This rotating flange carries a robot's arm and closes a crossed roller bearing. Heights run forward from its rear face.

- Arm: seats at 16 mm; 24 mm pilot, up to 8 mm long; eight M4 screws on a 45 mm circle from 22.5°, 7 mm of thread.
- Race disc behind, with a 0.2 mm diamond-coated friction shim between: 54 mm recess, rim at 2.6 mm; M4 threads on a 47 mm circle from 0° and a 38 mm circle from 45°, four each. Screws are M4 × 16, but M4 × 10 at 45° and 225°, all ending at −5.5 mm. A 3 mm pin on a 35 mm circle at 90° enters 3.8 mm.
- Rollers: 5 mm, crossed, on a 66 mm circle at 3 mm; this piece guides their upper side.
- Fixed seal: 60 mm lip, 8 to 15 mm.
- Shaft bearing 24 × 6 mm, front at 5.8 mm; 1.2 mm circlip.
- 120 Nm; 3,000 N, 30 mm off axis.

One piece serves as arm mount, seal track and half of the inner raceway, so these surfaces can be ground true to each other in one holding. 100Cr6 bar is turned and drilled, and its raceway hardened.

The 53.99 mm spigot centres it in the race disc. Its shoulder is at 3.4 mm, 0.8 mm above the disc's rim, so the joint closes on the rear face and never on the shoulder. The raceway's land is 65 mm, 0.5 mm inside the roller circle; above it the piece steps down to the 60 mm seal track.

Six screw heads sit 5.5 mm deep and two 11.5 mm deep, to suit the two lengths. The deep ones still have 4.5 mm of steel under the head. The arm's threads are blind, so they open no path for grease. A 25.2 mm groove at 5.8 mm takes the circlip and leaves 8.9 mm of pilot bore above it.

CAD program (build123d, mm):

```python
"""Output flange."""

import math
from build123d import *

BREAK, LEAD_IN, CHAMFER, FILLET = 0.3, 0.5, 1, 0.5
PILOT_PLAY = 0.01  # off the diameter of the ground spigot
M4 = (4, 0.7, 7, 3)
M4_CLEAR = 4.5
COUNTERSINK = 0.3  # a side, at each tapped mouth
DOWEL_SLIP = 3.1
DOWEL_DEPTH = 4.5
FOIL_T = 0.2  # diamond-coated friction shim behind the rear face: at a friction of 0.4, the joint holds 400 N m
DRILL_POINT = 140
RING_T = 6
RING_BOSS_H = 5
BASE_H = 22
SEAT_DEPTH = 9
HOUSING_H = 24
SEAL_BORE = 60
SEAL_W = 7
ROLLER_D = 5
ROLLER_CIRCLE = 66
RACE_GAP, RACE_RELIEF = 0.5, 0.8  # each race off the roller circle; width of the slit at each root
VEE = ROLLER_D / math.sqrt(2)  # from a roller's centre to the root of either groove
VEE_MOUTH = VEE - RACE_GAP  # half the height of a groove at its mouth
INNER_LAND_D = ROLLER_CIRCLE - 2 * RACE_GAP
INNER_ROOT_D = ROLLER_CIRCLE - 2 * VEE + RACE_RELIEF
CENTRE_D = 24
CENTRE_W = 6
CLIP_T = 1.2
CLIP_GROOVE_W = 1.3
BORE_GROOVE_D = 25.2
FACE_PROUD, PILOT_DEPTH = 1, 9
BORE_GROOVE_Z = CENTRE_W - FOIL_T
FLANGE_H = PILOT_DEPTH + CLIP_T + BORE_GROOVE_Z
LOAD_CIRCLE, LOAD_HOLES = 45, 8
LOAD_THREAD, LOAD_DRILLED = 7, 9.5
OUTER_CIRCLE, INNER_CIRCLE = 47, 38
CBORE_D, CBORE_DEPTH, DEEP_CBORE_DEPTH, CBORE_BREAK = 8, 5.5, 11.5, 0.2
SPIGOT_D, FLANGE_DOWEL_CIRCLE = 54, 35
Z_BASE = RING_BOSS_H + RING_T
Z_HOUSING = Z_BASE + BASE_H - SEAT_DEPTH
Z_RIM = Z_HOUSING + HOUSING_H
Z_SEAL = Z_RIM - SEAL_W
Z_FACE = Z_RIM + FACE_PROUD
Z_FLANGE = Z_FACE - FLANGE_H
Z_ROLLERS = 36
FLANGE_VEE = Z_ROLLERS - Z_FLANGE
COLLAR_TOP = Z_SEAL - LEAD_IN - Z_FLANGE


def on_circle(diameter, count, start=0):
    """Evenly spaced places (x, y), the first at the angle start."""
    angles = [math.radians(start + 360 * k / count) for k in range(count)]
    return [(diameter / 2 * math.cos(a), diameter / 2 * math.sin(a)) for a in angles]


LOAD_AT = on_circle(LOAD_CIRCLE, LOAD_HOLES, 180 / LOAD_HOLES)
SHALLOW_AT = on_circle(OUTER_CIRCLE, 4) + on_circle(INNER_CIRCLE, 2, 135)
DEEP_AT = on_circle(INNER_CIRCLE, 2, 45)
FLANGE_DOWEL_AT = on_circle(FLANGE_DOWEL_CIRCLE, 1, 90)
ON_FLOOR = (Align.CENTER, Align.CENTER, Align.MIN)
FLIP = Rot(180, 0, 0)


def section(*corners):
    """The half section of a round piece, from its corners (diameter, height); a third number rounds that corner."""
    with BuildSketch(Plane.XZ, mode=Mode.PRIVATE) as half:
        Polygon(*[(d / 2, z) for d, z, *_ in corners], align=None)
        for d, z, radius in (corner for corner in corners if len(corner) == 3):
            fillet(half.vertices().sort_by_distance((d / 2, z, 0))[0], radius)
    return half.sketch


def top(height, places):
    """Places on a face that looks up."""
    return Locations(*[Pos(x, y, height) for x, y in places])


def under(height, places):
    """Places on a face that looks down."""
    return Locations(*[Pos(x, y, height) * FLIP for x, y in places])


def blind_hole(d, depth, core=None, core_depth=None, mouth=COUNTERSINK):
    """The room of a chamfered blind hole that ends in the drill's point; a tapped one goes on at its core size."""
    core, core_depth = core or d, core_depth or depth
    point = core / 2 / math.tan(math.radians(DRILL_POINT / 2))
    below = [(core, -depth), (core, -core_depth)] if core < d else []
    with BuildPart(mode=Mode.PRIVATE) as room:
        revolve(section((0, 0), (d + 2 * mouth, 0), (d, -mouth), (d, -depth), *below, (0, -core_depth - point)), Axis.Z)
    return room.part


spigot, split = SPIGOT_D - PILOT_PLAY, FLANGE_VEE + RACE_RELIEF / 2
with BuildPart() as flange:
    # Spigot, upper flank of the inner raceway, seal track and pilot bore
    revolve(section((CENTRE_D + 2 * BREAK, 0), (spigot - 2 * LEAD_IN, 0), (spigot, LEAD_IN), (spigot, split, FILLET), (INNER_ROOT_D, split),
                    (INNER_LAND_D, FLANGE_VEE + VEE_MOUTH), (INNER_LAND_D, COLLAR_TOP), (SEAL_BORE, COLLAR_TOP, FILLET),
                    (SEAL_BORE, FLANGE_H - LEAD_IN), (SEAL_BORE - 2 * LEAD_IN, FLANGE_H),
                    (CENTRE_D + 2 * BREAK, FLANGE_H), (CENTRE_D, FLANGE_H - BREAK), (CENTRE_D, BREAK)), Axis.Z)
    with Locations((0, 0, BORE_GROOVE_Z)):
        Cylinder(BORE_GROOVE_D / 2, CLIP_GROOVE_W, align=ON_FLOOR, mode=Mode.SUBTRACT)
    for places, depth in ((SHALLOW_AT, CBORE_DEPTH), (DEEP_AT, DEEP_CBORE_DEPTH)):
        with top(FLANGE_H, places):
            CounterBoreHole(M4_CLEAR / 2, CBORE_D / 2, depth)
            CounterSinkHole(CBORE_D / 2, CBORE_D / 2 + CBORE_BREAK, CHAMFER, 90)
    with top(FLANGE_H, LOAD_AT):
        add(blind_hole(M4[0], LOAD_THREAD, M4[0] - M4[1], LOAD_DRILLED), mode=Mode.SUBTRACT)
    with under(0, FLANGE_DOWEL_AT):
        add(blind_hole(DOWEL_SLIP, DOWEL_DEPTH), mode=Mode.SUBTRACT)

result = flange.part
```
